A rigid plastic forearm shell needs something soft between it and the skin, for hours of indoor wear. Measured from the wrist axis, the shell's roof runs from 19 to 130 mm back. At the rear its inside is flat for 40 mm across, then turns down through 71 degrees at a radius of 16.4 mm into the sides. Toward the wrist the sides stand steeper and the shell gets narrower.

The forearm is 70 mm wide at 120 mm back, where the bare shell measures 78 mm across inside at mid height. The straps hold it snug. In a full grip the hand pushes down with 89 N, 62 mm ahead of the wrist axis. That tips the shell: its roof presses on the arm near the wrist, while the rear strap, 93 mm back, holds its rear end down. It should stay put when the arm slides in, and be replaceable when it gets dirty. Twenty a year, made by volunteers with hand tools.

Padding has to fit in the space between arm and shell: (78 - 70) / 2 = 4 mm a side. A 3 mm foam sheet leaves just under 1 mm. Self-adhesive foam stays in place as the arm slides in, and can be peeled off and replaced.

A full grip squeezes the foam near the wrist. Say the arm bears on the front 60 mm, hardest at the front end, so that the load's centre is 40 mm behind the wrist axis. The rear strap then pulls 89 x (62 + 40) / (93 - 40) = 171 N, and the foam carries 89 + 171 = 260 N. The liner's back is 28 to 35 mm wide there, so over 60 x 31 mm that's 0.14 MPa on average, and about twice that at the front end. Soft open-cell foam would go flat, so the sheet must be firm closed-cell EVA, about Shore A 30. Whether the skin bears it is still open: look for red marks after the first short spell of gripping.

It's one piece, cut from flat sheet with a knife, so there is no seam on the skin. The back tapers from 40 mm wide at the rear to 28 mm at the front. A wing on each side bends down 71°, with an outer radius of 16.4 mm to match the shell's rear shoulders. Beyond the bend the wings reach 22 mm at the rear but only 4 mm at the front, where the shell narrows.

The liner's back runs from 20 to 129.5 mm behind the wrist axis. It stops 1 mm short of the shell's front edge and 0.5 mm short of its rear. The wings are drawn square to their slanting folds, so on the shoulders they reach 0.7 mm further forward and leave only 0.3 mm. Lower down there's more room, as the shell's sides run on toward the wrist. Cut the sheet's front end straight across instead, so that no foam hangs over to catch and peel.

CAD program (FreeCAD, mm):

```python
"""Gauntlet liner. Its outer face lies on z = 0."""

import math
import FreeCAD as App
import Part
from FreeCAD import Vector

LINER_T = 3
CUFF_LINER_X, CUFF_LINER_HALF = (-129.5, -20), (20, 14)
CUFF_LINER_R, CUFF_LINER_BEND, CUFF_LINER_LEGS = 13.4, 71, (22, 4)


def polar(radius, angle):
    a = math.radians(angle)
    return Vector(radius * math.cos(a), radius * math.sin(a), 0)


def outline(*points):
    """A polygon face."""
    return Part.Face(Part.makePolygon([*points, points[0]]))


def ribbon(thickness, radius, bend, leg):
    """The section of a bent sheet in XY, its outer side on y = 0 and its bend starting at x = 0."""
    centre = Vector(0, -radius - thickness, 0)
    sides = []
    for r in (radius + thickness, radius):
        start, mid, end = [centre + polar(r, a) for a in (90, 90 - bend / 2, 90 - bend)]
        sides.append((start + Vector(-1, 0, 0), start, mid, end, end + polar(leg, -bend)))
    (a, b, c, d, e), (f, g, h, i, j) = sides
    edges = [
        Part.LineSegment(a, b).toShape(),
        Part.Arc(b, c, d).toShape(),
        Part.LineSegment(d, e).toShape(),
        Part.LineSegment(e, j).toShape(),
        Part.LineSegment(j, i).toShape(),
        Part.Arc(i, h, g).toShape(),
        Part.LineSegment(g, f).toShape(),
        Part.LineSegment(f, a).toShape(),
    ]
    return Part.Face(Part.Wire(edges))


(rear, front), (wide, narrow), (long_leg, short_leg) = CUFF_LINER_X, CUFF_LINER_HALF, CUFF_LINER_LEGS
middle = CUFF_LINER_R + LINER_T / 2
fold = Vector(front - rear, narrow - wide, 0)
along = Vector(0, 0, fold.Length)

# The bent side, drawn with its fold along z
side = ribbon(LINER_T, CUFF_LINER_R, CUFF_LINER_BEND, long_leg).extrude(along)

# The leg tapers from long at the rear to short at the front
across = polar(1, 90 - CUFF_LINER_BEND)
hem = Vector(0, -CUFF_LINER_R - LINER_T, 0) + across * middle + polar(long_leg, -CUFF_LINER_BEND)
taper = outline(hem, hem + along, hem + along + polar(short_leg - long_leg, -CUFF_LINER_BEND))
taper.translate(across * -LINER_T)
side = side.cut(taper.extrude(across * (2 * LINER_T)))

rear_end = App.Placement(
    Vector(rear, wide, 0),
    App.Rotation(Vector(-fold.y, fold.x, 0), Vector(0, 0, 1), fold, "ZXY"),
)
side = side.transformed(rear_end.toMatrix())

# Half of the liner, then its mirror image
plate = outline(
    Vector(rear, 0, 0), Vector(front, 0, 0), Vector(front, narrow, 0), Vector(rear, wide, 0)
).extrude(Vector(0, 0, -LINER_T))
half = plate.fuse(side)
liner = half.fuse(half.mirror(Vector(0, 0, 0), Vector(0, 1, 0))).removeSplitter()

result = liner
Part.show(result)
```
